Operators change a vacuum ejector's filter without tools by undoing one knob. This part closes the filter cavity and brings the element out with it. Datum: the body's front face on the bolt axis. Across the 15.5 mm width runs a notch 33 high and 7 deep with 2 mm inside corners. In its floor an upright oval mouth, 30 × 13, runs to 11.5 deep. The element is an oval tube, 26.8 × 9.8 outside, 1.1 wall, 31 long; its far end rests at depth 41. The 4 mm bolt has a 1 mm cord ring at depth 6, for a 4.3 bore, and a 7 mm clip at depth 22; its thread frees after 6 mm. The knob presses with 250 N. Inside is vacuum, or an estimated 0.3 MPa during blow-off. Indoors, 5 to 50 °C; 20,000 a year.

One moulding in polycarbonate closes, seals and carries the element. Solvents must be kept off it.

The 7 mm front part fills the notch and stops on its floor, so the knob's force does not crush the filter. An oval spigot enters the mouth with 0.1 mm of play a side. Its groove takes a 1 mm cord ring at 20% squeeze. Blow-off pushes outward with 354 mm² × 0.3 MPa = 106 N, well under the knob's 250.

The spigot ends at 10.5. That leaves the 31 mm element 30.5 mm of length, and the squeeze seals both its ends. A nose 0.2 mm larger than the element's bore, with a tapered tip, grips it so that it comes out too.

Of the nose only a central boss and two 1.5 mm blades remain. The boss ends at 15, so the clip meets it after 7 mm, when the thread is already free, and draws the cover out. Four pockets behind the 2.5 mm front wall thin the section, but do not make it even: the webs between them are 1.5 mm thick, while up to 5.6 mm stays solid on each side of the bolt's bore. Sinks or voids may form there, so the mould needs a gate near the boss and long packing, and the ring's groove must be measured on the first mouldings.

The model, in CadQuery:

```python
"""Filter cover."""

import math

import cadquery as cq

WIDTH = 15.5
HALF = WIDTH / 2
WALL = 1.5
DRAFT = 0.5
GROOVE_W = 1.4
GLAND = 0.8
NOTCH_H = 33
NOTCH_L = 7
NOTCH_R = 2
MOUTH_W = 13
MOUTH_H = 30
LEAD_IN = 0.8
FILTER_W, FILTER_H, FILTER_WALL, FILTER_X, NOSE_L, NOSE_GRIP = 9.8, 26.8, 1.1, 10.5, 4.5, 0.2
BOLT_BORE = 4.3
COVER_SEAL_X, NOSE_X = NOTCH_L + 1.5, FILTER_X + NOSE_L

cover = (
    cq.Workplane("YZ")
    .rect(WIDTH, NOTCH_H - 0.2)
    .extrude(NOTCH_L, taper=DRAFT)
    .faces(">X")
    .edges("|Y")
    .fillet(NOTCH_R)
)

# spigot
spigot = cq.Workplane("YZ").slot2D(MOUTH_H - 0.2, MOUTH_W - 0.2, 90).extrude(FILTER_X)
groove = (
    cq.Workplane("YZ", origin=(COVER_SEAL_X, 0, 0))
    .slot2D(MOUTH_H, MOUTH_W, 90)
    .slot2D(MOUTH_H - 2 * GLAND, MOUTH_W - 2 * GLAND, 90)
    .extrude(GROOVE_W / 2, both=True)
)
cover = cover.union(spigot).cut(groove)

# nose that grips the element's bore, and its lead-in
nose = (
    cq.Workplane("YZ", origin=(FILTER_X, 0, 0))
    .slot2D(FILTER_H - 2 * FILTER_WALL + NOSE_GRIP, FILTER_W - 2 * FILTER_WALL + NOSE_GRIP, 90)
    .extrude(NOSE_L - 2)
    .faces(">X")
    .wires()
    .toPending()
    .extrude(2, taper=24)
)

# of the nose there stay a boss and two blades
spread = 2 * NOSE_L * math.tan(math.radians(DRAFT))
quarters = (
    cq.Workplane("YZ", origin=(NOSE_X, 0, 0))
    .rarray(HALF + WALL, FILTER_H / 2 + BOLT_BORE + 2 * WALL, 2, 2)
    .rect(HALF + spread, FILTER_H / 2 + spread)
    .extrude(2.5 - NOSE_X, taper=DRAFT)
)
cover = cover.union(nose.cut(quarters))

# coring
coring = (
    cq.Workplane("YZ", origin=(FILTER_X, 0, 0))
    .slot2D(FILTER_H - 2 * FILTER_WALL, FILTER_W - 2 * FILTER_WALL, 90)
    .extrude(2.5 - FILTER_X, taper=DRAFT)
    .intersect(quarters)
)
cover = cover.cut(coring)

bore_r = BOLT_BORE / 2 - 0.05
bore = cq.Solid.makeCone(
    bore_r,
    bore_r + NOSE_X * math.tan(math.radians(DRAFT)),
    NOSE_X,
    cq.Vector(0, 0, 0),
    cq.Vector(1, 0, 0),
)
# lead-in for the bolt's ring
lead_in = cq.Solid.makeCone(
    BOLT_BORE / 2 + 0.3,
    BOLT_BORE / 2 - 0.1,
    LEAD_IN,
    cq.Vector(0, 0, 0),
    cq.Vector(1, 0, 0),
)
cover = cover.cut(cq.Workplane(obj=bore)).cut(cq.Workplane(obj=lead_in))

result = cover
```
